On each side of a robot's head a loudspeaker fires through a 56 mm opening into a hollow pod, and the pod's rear end must close it and still let the sound out towards people behind. The pod's curved wall has an inner radius of 98.8 mm, and the head's flat side wall cuts across it 10 mm outboard of the pod's axis, with the loudspeaker level with that axis. The end sits 1.1 m above the floor, where hands and damp cloths reach it, fingers must not get in, it carries no load but knocks, and 20 are needed a year.

The end closes a round wall against a flat one, so its outline is a segment of a disc: 98.8 mm in radius, with a straight edge 10 mm from the centre. It fits inside the curved wall and is welded to it and to the head. I cut it by laser from 1.2 mm 304, which stands daily wiping, and it is polished after welding.

For the sound there are seven slots, 50 mm long and 4 mm wide, at a pitch of 10 mm. Together they open about 1,380 mm², more than half the area of the loudspeaker's 56 mm opening. A finger does not pass 4 mm, and the 6 mm bars between the slots stay stiff enough for a cloth and a knock.

The slots are level with the loudspeaker and end at least 15 mm inside the curved edge, which leaves a plain margin for the weld and for polishing. Cut edges are broken by 0.2 mm.

The part in CadQuery (millimetres):

```python
"""Ear back."""

import math

import cadquery as cq

SKIN = 1.2
EDGE_BREAK = 0.2  # brushed off the cut edges of the large sheets that a hand meets
VENT_PITCH = 10
HEAD_Y = 172
EAR_R = 100
EAR_Y = 162

slots = 7

radius = EAR_R - SKIN
flat_x = EAR_Y - HEAD_Y
flat_y = math.sqrt(radius**2 - flat_x**2)

end = (
    cq.Workplane("XY")
    .moveTo(flat_x, flat_y)
    .threePointArc((-radius, 0), (flat_x, -flat_y))
    .close()
    .extrude(SKIN / 2, both=True)
)

# let the loudspeaker's sound out
vents = (
    cq.Workplane("XY", origin=(-EAR_R / 2, 0, 0))
    .rarray(1, VENT_PITCH, 1, slots)
    .slot2D(EAR_R / 2, 4)
    .extrude(SKIN, both=True)
)
end = end.cut(vents)

# Chamfers the outline and the openings of the sheet on both sides
end = end.faces("|Z").edges().chamfer(EDGE_BREAK)

result = end
```
